A wheeled therapy couch stands on a welded base, and this member joins the two castor posts at each end of it. The posts are 35 mm round and 100 mm high, with their axes 335 mm either side of the middle; the member's top is to be flush with theirs. Two side rails, 30 mm wide and 60 mm high, butt against its flank 245 mm either side of the middle, also flush on top. Couch and patient weigh 3.5 kN, and on an uneven floor two diagonal castors may carry all of it, with their wheels trailing up to 40 mm outside the posts' axes. The base is powder coated after welding and used indoors. We need 60 a year.

On an uneven floor one wheel pushes up with about 1.75 kN, as far as 90 + 40 = 130 mm outside the rail's axis. That bends the member with 227.5 N m. I use the rails' own section, 60 x 30 x 2 box tube in S355, stood on edge: 227.5 N m / 5,120 mm³ = 44 MPa. It also makes the joints with the rails flush at top and bottom.

The tube is sawn to 650 mm, and each end is then milled to a 35 mm round centred on the post's axis. The post nests in that cope and can be welded all round without a gap to fill. Post and tube close both ends, so a 4 mm vent in the underside lets the air out during welding. It sits 162.5 mm from the middle, between the rails and clear of the loaded overhang.

CAD program (build123d, mm):

```python
"""Base cross tube."""

from build123d import *

SIDES = (-1, 1)
UP, DOWN = (0, 0, 1), (0, 0, -1)
LOW = (Align.CENTER, Align.CENTER, Align.MIN)
VENT = 4  # lets the air out of a tube that is welded shut
CASTOR_Y = 335
POST_D = 35
RAIL_TUBE = (30, 60, 2)  # wide, high, wall


def drill(diameter, depth, points, along=DOWN):
    """Holes in the piece that is being built, from the points on its surface."""
    with Locations(*[Location(Plane(point, z_dir=along)) for point in points]):
        Cylinder(diameter / 2, depth, align=LOW, mode=Mode.SUBTRACT)


def box_tube(length, section, vent=False):
    """Rectangular steel tube along x."""
    wide, high, wall = section
    with BuildPart() as tube:
        with BuildSketch(Plane.YZ):
            RectangleRounded(wide, high, wall + 1)
            RectangleRounded(wide - 2 * wall, high - 2 * wall, 1, mode=Mode.SUBTRACT)
        extrude(amount=length / 2, both=True)
        if vent:
            drill(VENT, wall + 1, [(length / 4, 0, -high / 2)], UP)
    return tube.part


with BuildPart() as tube:
    add(box_tube(2 * (CASTOR_Y - 10), RAIL_TUBE, vent=True))
    drill(POST_D, RAIL_TUBE[1], [(side * CASTOR_Y, 0, RAIL_TUBE[1] / 2) for side in SIDES])  # coped to the posts

result = tube.part
```
